Guard for the 40 mm outlet fan of a power module.

- It lies on the outside of a 1 mm panel, centred on the fan's axis
- Panel opening: 35 mm square, its corners cut off by 8 mm
- Fan: bore 38 mm, motor hub 21 mm, mounting holes on a 32 mm square
- The fan's four screws, 4 mm with 6 mm heads, also hold the guard
- Two handle lugs stand out of the opening on opposite sides, inner faces 15.5 mm from the axis, 17 mm wide at the root
- On one side the mains inlet's face begins 19.8 mm from the axis
- A 12 mm test finger must not pass
- A round label, 20 mm across, needs a flat seat in the middle
- Air resistance should stay low
- 40,000 a year

The lugs block the straight way in from the sides, so the four spokes run from the corner screws to a central hub. I pierce, emboss and blank the guard from 0.8 mm galvanised steel.

The hub is 26 mm across. That clears the lugs by 2.5 mm and leaves gaps to the opening's edge of 4.5 mm at the sides and 6.1 mm at the corners, both far too small for the finger. The price is air: the hub covers 2.5 mm more than the motor all round, nearly a quarter of the blades' ring.

Spokes are only 2 mm wide, to hide little of the flow. They end in eyes of 7.4 mm, which seat the 6 mm screw heads and reach 19.7 mm from the axis, just short of the inlet.

The middle is raised by 1.5 mm, with a flat top of 20.5 mm for the label. The raised form also stiffens the hub.

The model, in FreeCAD:

```python
"""Fan guard."""

import math

import FreeCAD as App
import Part
from FreeCAD import Vector

THIN = 0.8
FAN_PITCH = 32
FAN_SCREW_HOLE = 4.2
HUB_D = 26
HUB_TOP_D = 20.5
HUB_RISE = 1.5
SPOKE_W = 2
EYE_D = 7.4


def bent(points, t, radius):
    """The section of a strip along its middle line."""
    (x0, y0), (x1, y1), (x2, y2) = points
    a1 = math.atan2(y1 - y0, x1 - x0)
    a2 = math.atan2(y2 - y1, x2 - x1)
    half = (a2 - a1) / 2
    run = radius * math.tan(abs(half))  # from the corner to the bend's ends
    rise = math.copysign(radius / math.cos(half) - radius, half)  # from the corner to the bend's middle
    am = a1 + half
    middle = [
        (x0, y0, a1),
        (x1 - run * math.cos(a1), y1 - run * math.sin(a1), a1),
        (x1 - rise * math.sin(am), y1 + rise * math.cos(am), am),
        (x1 + run * math.cos(a2), y1 + run * math.sin(a2), a2),
        (x2, y2, a2),
    ]
    left = [Vector(x - t / 2 * math.sin(a), y + t / 2 * math.cos(a), 0) for x, y, a in middle]
    right = [Vector(x + t / 2 * math.sin(a), y - t / 2 * math.cos(a), 0) for x, y, a in middle]
    edges = [
        Part.LineSegment(left[0], left[1]),
        Part.Arc(left[1], left[2], left[3]),
        Part.LineSegment(left[3], left[4]),
        Part.LineSegment(left[4], right[4]),
        Part.LineSegment(right[4], right[3]),
        Part.Arc(right[3], right[2], right[1]),
        Part.LineSegment(right[1], right[0]),
        Part.LineSegment(right[0], left[0]),
    ]
    return Part.Face(Part.Wire([edge.toShape() for edge in edges]))


eye = FAN_PITCH / 2
spoke = bent([(-eye, eye), (-10, 13), (-3, 11.4)], SPOKE_W, 12).extrude(Vector(0, 0, THIN))
corners = [Vector(x, y, 0) for x in (-eye, eye) for y in (-eye, eye)]
eyes = [Part.makeCylinder(EYE_D / 2, THIN, corner) for corner in corners]
holes = [Part.makeCylinder(FAN_SCREW_HOLE / 2, THIN, corner) for corner in corners]

guard = Part.makeCylinder(HUB_D / 2, THIN)
for angle in (0, 90, 180, 270):
    guard = guard.fuse(spoke.rotated(Vector(0, 0, 0), Vector(0, 0, 1), angle))
guard = guard.multiFuse(eyes).cut(Part.makeCompound(holes)).removeSplitter()

# Raises the hub out of the sheet, with walls at 45 degrees.
form = Part.makeCone(HUB_TOP_D / 2 + HUB_RISE, HUB_TOP_D / 2, HUB_RISE)
guard = guard.fuse(form.translated(Vector(0, 0, THIN))).cut(form)

result = guard.removeSplitter()
Part.show(result)
```
